This spring keeps the teeth of a dial gauge's train pressed one way. It turns an arbor whose drag is roughly 0.02 N mm; we want about three times that at rest, and no more than 0.25 N mm at full travel. It is fitted two turns wound, and a measurement winds it a further 4.2 turns.

From the arbor's axis: the inner end is pinned in a 1 mm cross hole through a boss 3 mm across. The outer end is pinned in a like hole in a stud 3 mm across, 9.4 mm away. Both holes are at the same height and point along the line between the two. In each, the strip lies 0.3 mm off the hole's centre line.

Other parts begin 8 mm from the axis, except for the stud and a pinion. Axially there are 2 mm between a wheel and a plate; the pinion's teeth begin 7 mm from the axis, but only in the 0.2 mm next to the wheel. Dry, closed space; 3,000 a year.

Six turns of winding need a long, thin strip. This one is spring-hard stainless 301, 0.05 x 0.8 mm, coiled flat. As fitted it has 23 half turns, whose radii grow from 2.4 to 6.36 mm by 0.18 mm each. That makes about 319 mm of working length inside the 8 mm limit.

Stiffness is E w t³ / 12 L = 193,000 x 0.8 x 0.05³ / (12 x 319) = 0.005 N mm per radian. Two turns give 0.063 N mm, three times the drag, and 6.2 turns give 0.2 N mm. The winding stress at the end is E t θ / 2L, about 590 MPa, which spring-hard strip can bear.

At 0.8 mm wide, the strip leaves 1.2 mm of the axial room free.

Each end turns through a small bend of 0.3 mm radius into a straight length: 3.4 mm into the arbor's boss and 4.2 mm out into the stud. Both lie 0.3 mm beside the holes' centre line, where the pins hold them.

The model, in FreeCAD:

```python
"""Hairspring. A tang in the arbor, a spiral of half turns, and a tail in the stud; a pin wedges each against the side of its hole."""

import math

import FreeCAD as App
import Part
from FreeCAD import Vector

HAIR_T = 0.05
HAIR_W = 0.8
HAIR_R = 2.4
HAIR_STEP = 0.18
HAIR_ARCS = 23
HAIR_BEND = 0.3
HAIR_TANG = 3.4
HAIR_TAIL = 4.2
HAIR_RADII = [HAIR_R + k * HAIR_STEP for k in range(HAIR_ARCS)]


def crossings(offset):
    """Where one side of the spiral crosses the x axis, from the inside out."""
    return [x for r in HAIR_RADII[::2] for x in (r + offset, -r - offset)]


half = HAIR_T / 2
tang_x = HAIR_R - HAIR_BEND
tail_x = -HAIR_RADII[-1] - HAIR_BEND
tang_end = tang_x - HAIR_TANG
tail_end = tail_x - HAIR_TAIL


def line(x1, x2, y):
    """A straight edge along x."""
    return Part.LineSegment(Vector(x1, y, 0), Vector(x2, y, 0)).toShape()


def bend(x, radius):
    """A quarter turn between the x axis and a straight end."""
    circle = Part.Circle(Vector(x, 0, 0), Vector(0, 0, 1), radius)
    return Part.Arc(circle, 0, math.pi / 2).toShape()


def half_turn(x1, x2):
    """A half turn from one crossing to the next, clockwise."""
    middle = Vector((x1 + x2) / 2, (x2 - x1) / 2, 0)
    return Part.Arc(Vector(x1, 0, 0), middle, Vector(x2, 0, 0)).toShape()


def round_end(x):
    """The rounded tip of the tang or the tail."""
    return Part.Arc(
        Vector(x, HAIR_BEND - half, 0),
        Vector(x - half, HAIR_BEND, 0),
        Vector(x, HAIR_BEND + half, 0),
    ).toShape()


def side(offset):
    """One side of the spring, from the tang to the tail."""
    points = crossings(offset)
    tang_y = HAIR_BEND + offset
    tail_y = HAIR_BEND - offset
    edges = [line(tang_end, tang_x, tang_y), bend(tang_x, tang_y)]
    edges += [half_turn(a, b) for a, b in zip(points, points[1:])]
    edges += [bend(tail_x, tail_y), line(tail_x, tail_end, tail_y)]
    return edges


# Out along the outer side of the spiral
edges = side(half) + [round_end(tail_end)]

# Back along the inner side
edges += side(-half)[::-1] + [round_end(tang_end)]

profile = Part.Face(Part.Wire(edges))
profile.translate(Vector(0, 0, -HAIR_W / 2))
spring = profile.extrude(Vector(0, 0, HAIR_W))

result = spring
Part.show(result)
```
